Design the piece that joins a swivel caster and a levelling foot to each lower corner of a labeling machine's steel frame. We need 400 a year.

Measure from the two outer faces of the corner, where two 40 mm wide rails butt against a post of 40 mm square tube, all with their undersides level, 88 mm above the floor.

- Caster: 80 mm high, top plate 90 × 90 × 5 mm with 6.6 mm holes on 70 × 70. Its swivel axis lies 55 mm from the end face and 50 mm from the front or rear face. The wheel trails by 20 mm and sweeps a radius of 48 mm.
- Foot: M12 stud with a 50 mm pad, turned by spanner. It must clear the swivelling wheel, and its stud rises past the rails.
- Some caster holes lie directly under the rails, so nothing can be reached from above.
- Load: 900 N on either the caster or the foot.
- Dry floor, occasional rolling over thresholds.

Because the rails cover some of the caster's holes, nuts are out and the threads must be in the plate itself. An 8 mm plate of S235 gives eight turns of M6 and 4.6 of M12, and it welds to the frame.

The outline is a plain 180 × 94 mm rectangle with 5 mm corners, laser-cut, then drilled and tapped. The width leaves 2 mm round the caster's top plate. The plate overlaps the rails by 37 and 32 mm.

The foot's thread sits 100 mm from the swivel axis. That leaves 100 − 48 − 25 = 27 mm between the wheel's sweep and the pad, room for a spanner. Being 50 mm from the outer face, the M12 stud passes the 40 mm rail with 4 mm to spare.

With the wheel trailing inward, 900 N acts 35 mm from the edge of the rail at the end face. If that rail alone held the plate, over the 57 mm of its width that lie beyond the post, the stress would be 900 × 35 / (57 × 8² / 6) = 52 MPa. The foot's load acts only 10 mm from the edge of the other rail, which carries it.

CAD program (CadQuery, mm):

```python
"""Caster plate. The origin is on the caster's swivel axis, 55 from the end face and 50 from the front or rear face.

z = 0 is the underside, where the caster bears; x runs away from the end face, toward the foot.
"""

import cadquery as cq

CAB_Z = 88
CASTER_HOLES = 70
CASTER_H = 80
CASTER_PLATE_L, CASTER_PLATE_W, CASTER_PLATE_T, FOOT_OFFSET = 180, 94, CAB_Z - CASTER_H, 100

plate = (
    cq.Workplane("XY")
    .box(CASTER_PLATE_L, CASTER_PLATE_W, CASTER_PLATE_T, centered=(True, True, False))
    .translate(((CASTER_PLATE_L - CASTER_PLATE_W) / 2, 0, 0))
    .edges("|Z")
    .fillet(5)
    .faces(">Z")
    .workplane(origin=(0, 0, 0))
    .rarray(CASTER_HOLES, CASTER_HOLES, 2, 2)
    .hole(6)
    .faces(">Z")
    .workplane(origin=(0, 0, 0))
    .pushPoints([(FOOT_OFFSET, 0)])
    .hole(12)
)

result = plate
```
